A round air chamber of 46 mm bore is split across its axis, and this ring seals the split. The housing has a rebate at the joint, 49 mm across and 0.8 mm deep. The cover lies on it metal to metal, and may lift by about 0.02 mm at 8 bar. Both rims of the bore have a lead-in, 0.3 mm wide and 0.52 mm long along the axis. A rubbing lip on a vane and a still one on a fixed divider, each squeezed 0.2 mm, bear on the bore right across the joint, with different pressures on their two sides. Air must pass neither outward nor round a lip through the joint. Greased, -10 to 60 °C; 10,000 a year.

A plain O-ring out in the rebate would stop the outward leak, but air could still creep round each lip through the lead-ins. So the ring has two jobs and two shapes. A flat flange, 1.0 mm thick, is squeezed to the rebate's 0.8 mm. That 0.2 mm is ten times the cover's lift. The flange ends at 24.2 mm radius, and the 0.3 mm left outside it takes the rubber that is squeezed out.

Inside, a head 1.7 mm high fills most of both lead-ins and is drawn flush with the 46 mm bore. Its edges end 0.1 mm wide, not in a feather that would tear or mould badly. But the lead-ins run out to nothing, so a notch up to 0.1 mm deep and 0.1 / tan 30° = 0.17 mm long stays at each rim, under the lips. Closing the joint can also push the head up to 0.1 × tan 30° = 0.06 mm into the bore. The lips' 0.2 mm squeeze is more than either, but may not fill the corners, so a leak round the lips is not ruled out. Before the mould is released, a leak test at 8 bar from one side of the lips to the other must show that they close the notches. If they don't, the edges go down to 0.05 mm, which quarters each notch's section but doesn't close it, so that ring must pass the same test.

A lip rubs here, so I choose polyurethane of 80 Shore A, injection-moulded. One core forms the whole bore, and the outer parting line and gate lie on the flange's rim, which seals nothing. The core shuts off at an edge of the head, where the lips bear, so that edge must be free of flash.

The part in CadQuery (millimetres):

```python
"""Joint seal. A polyurethane ring, about its middle: the flange lies in the rebate, and the head fills both lead-ins but for their thin ends, flush with the bore; drawn unsqueezed."""

import math
import cadquery as cq

BORE_R = 23
RIM_LEAD, RIM_ANGLE = 0.3, 30  # lead-in for the seals on both rims of the bore
REBATE_DEPTH = 0.8
JOINT_SEAL_R, JOINT_SEAL_TIP = 24.2, 0.1  # its flange is squeezed 20 %, and follows the cover as that lifts between the screws
SQUEEZE = 0.2


def slope(angle):
    return math.tan(math.radians(angle))


flange = (REBATE_DEPTH + SQUEEZE) / 2
head = flange + (RIM_LEAD - JOINT_SEAL_TIP) / slope(RIM_ANGLE)
side = [(BORE_R, head), (BORE_R + JOINT_SEAL_TIP, head), (BORE_R + RIM_LEAD, flange), (JOINT_SEAL_R, flange)]
seal = (
    cq.Workplane("XZ")
    .polyline(side + [(r, -z) for r, z in reversed(side)])
    .close()
    .revolve(360, (0, 0), (0, 1))
)

result = seal
```
